Two catches under the lid of a laboratory centrifuge drop through the deck, where sliding hooks lock them. Depths are from the lid's underside.

- Fixing: two M3 screws from above, 13 mm apart front to back, reaching 6 mm into the part
- Deck slot: 11 mm wide, 30 mm front to back, from 7 to 9 mm down
- Hook: 3 mm plate, enters sideways at the catch's middle; flat underside 24.2 mm down, 1 mm straight tip, then a ramp 20° off vertical
- Locked, the hook's tip is 1 mm past the catch's mid-plane; it withdraws 7 mm
- Closing the lid pushes the hook aside by its ramp
- The left catch presses a switch plunger by 2 to 8 mm from 26.5 mm down, 7 mm wide, 9.5 mm forward of the middle
- Pull on the locked lid: 42 N, possibly all on one catch
- Ethanol and water spills
- 600 a year

The hook needs something to reach through, so the catch is a flat loop, cut by laser from 6 mm stainless 304 that withstands spills.

The 6 mm thickness serves two ends. It leaves 1.5 mm of steel on either side of the M3 threads in the upper edge, and it gives the hook 3 + 1 = 4 mm of overlap. Withdrawn, the hook stands 3 mm clear.

The window is 11 × 15 mm. Within the loop's thickness the hook is about 12 mm high, so it fits. The bar below it is 5 mm high and lies 0.8 mm under the hook. With 42 N in the middle it bends at 42 × 11 / 4 / 25 = 4.6 MPa.

Above the window 10 mm stays solid for the threads, which are 7 mm deep.

The loop is 20 mm wide and 30 mm long. Its lower corners have a 2 mm radius to enter the slot, and the flat between them still meets the switch plunger.

The model, in OpenSCAD:

```openscad
// Striker, drawn upside down: z is the depth below the lid's underside.

$fn = 96;

STRIKER_H = 30;
LOOP_W = 20;
LOOP_T = 6;
LOOP_SCREWS = [-6.5, 6.5];
LOOP_BAR = 5;
PITCH_M3 = 0.5;
CORNER_R = 2;
WINDOW = [11, 15];
eps = 0.01;

half = LOOP_W / 2;

module rounded_rectangle(size, r) {
    offset(r = r)
        square([size[0] - 2 * r, size[1] - 2 * r], center = true);
}

// Upright outline, rounded at the top corners.
module outline() {
    hull() {
        translate([-half, 0])
            square([LOOP_W, STRIKER_H - CORNER_R]);
        for (x = [-half + CORNER_R, half - CORNER_R])
            translate([x, STRIKER_H - CORNER_R])
                circle(r = CORNER_R);
    }
}

// The room of a blind tapped hole, which is drilled two pitches deeper.
module tapped(d, depth, pitch) {
    translate([0, 0, -depth])
        cylinder(d = d, h = depth + eps);
    translate([0, 0, -depth - 2 * pitch])
        cylinder(d = d - pitch, h = depth + 2 * pitch + eps);
}

// Plate of that outline, with two tapped holes in the edge on which it stands.
module edge_fixed() {
    difference() {
        rotate([90, 0, 90])
            linear_extrude(height = LOOP_T, center = true)
                children();
        for (y = LOOP_SCREWS)
            translate([0, y, 0])
                rotate([180, 0, 0])
                    tapped(3, 7, PITCH_M3);
    }
}

edge_fixed()
    difference() {
        outline();
        translate([0, STRIKER_H - LOOP_BAR - WINDOW[1] / 2])
            rounded_rectangle(WINDOW, CORNER_R);
    }
```
